Under the steel floor plate of a heated cabinet, heat escapes into the open base frame. Please design the pad that covers one of the two outer bays; the bays are mirror images, and we need 1,600 pads a year.

- Each bay is 301 mm wide and 594 mm long between steel tubes 40 mm high, and closed above by the flat plate.
- A bearing housing 50 mm across comes down through the plate. Its centre is 50 mm from the bay's inner tube and 389 mm from the front one. It ends 20 mm below the plate, with a turning nut beneath it.
- Screw ends stand up to 3 mm out of the plate at several places.

The plate may reach 55 °C. Nothing loads the pad but its own weight, and the underside stays open to the room.

The pad must insulate, give way to screw ends and hang from a flat plate. Soft foam 12 mm thick does all three. It is glued up, and the 3 mm screw ends press into it without holes of their own.

The outline is 297 x 590 mm, 2 mm clear of the tubes on every side, so it goes in without buckling. A 60 mm hole leaves 5 mm round the housing. The housing reaches 8 mm below the foam, so the nut turns free of it.

Both faces are alike, so the same pad turned over fits the mirrored bay. A steel-rule die cuts outline and hole in one stroke.

CAD program (build123d, mm):

```python
"""Floor insulation, drawn for the right-hand bay.

x = 0 is the middle of the cabinet, 140 mm from the bay's inner tube; y = 0 is the middle of the bay's length,
297 mm from the front tube, with the front toward -y; z = 0 is the middle of the foam's thickness.
"""

from build123d import *

def both(*places):
    """Each place and its mirror image across x = 0, the left one first."""
    return [(side * x, *rest) for x, *rest in places for side in (-1, 1)]


TUBE_W = 50
LEG_X = 466
FASCIA_T = 3
BEARER_X = 115
DEPTH = 700
MID_Y = DEPTH / 2
BEARER_L = DEPTH - 2 * (FASCIA_T + TUBE_W)
FOAM = 12
CENTRE_Y = 292
CRANKS = [(0, CENTRE_Y), *both((190, CENTRE_Y + 150))]
HOUSING_D = 50
X, Y, Z = Vector(1, 0, 0), Vector(0, 1, 0), Vector(0, 0, 1)
CUT = Mode.SUBTRACT


def raise_sketch(sketch, axis, span, mode):
    plane = Plane.YZ if axis == X else Plane.XZ if axis == Y else Plane.XY
    extrude(Pos(axis * span[0]) * (plane * sketch), span[1] - span[0], dir=axis, mode=mode)


def pads(axis, places, size, span, radius=0, mode=Mode.ADD):
    with BuildSketch() as drawn, Locations(*places):
        RectangleRounded(*size, radius) if radius else Rectangle(*size)
    raise_sketch(drawn.sketch, axis, span, mode)


def rounds(axis, places, d, span, mode=Mode.ADD):
    with BuildSketch() as drawn, Locations(*places):
        Circle(d / 2)
    raise_sketch(drawn.sketch, axis, span, mode)


def holes(axis, places, d, span):
    rounds(axis, places, d, span, CUT)


def block(x, y, z, mode=Mode.ADD):
    pads(Z, [(sum(x) / 2, sum(y) / 2)], (abs(x[1] - x[0]), abs(y[1] - y[0])), z, mode=mode)


def about(middle, size):
    return middle - size / 2, middle + size / 2


x = (BEARER_X + TUBE_W / 2 + 2, LEG_X - TUBE_W / 2 - 2)
length = BEARER_L - 4
cranks = CRANKS[2:]

with BuildPart() as p:
    block(x, about(0, length), about(0, FOAM))
    for u, v in cranks:
        holes(Z, [(u, v - MID_Y)], HOUSING_D + 10, about(0, FOAM))

result = p.part
```
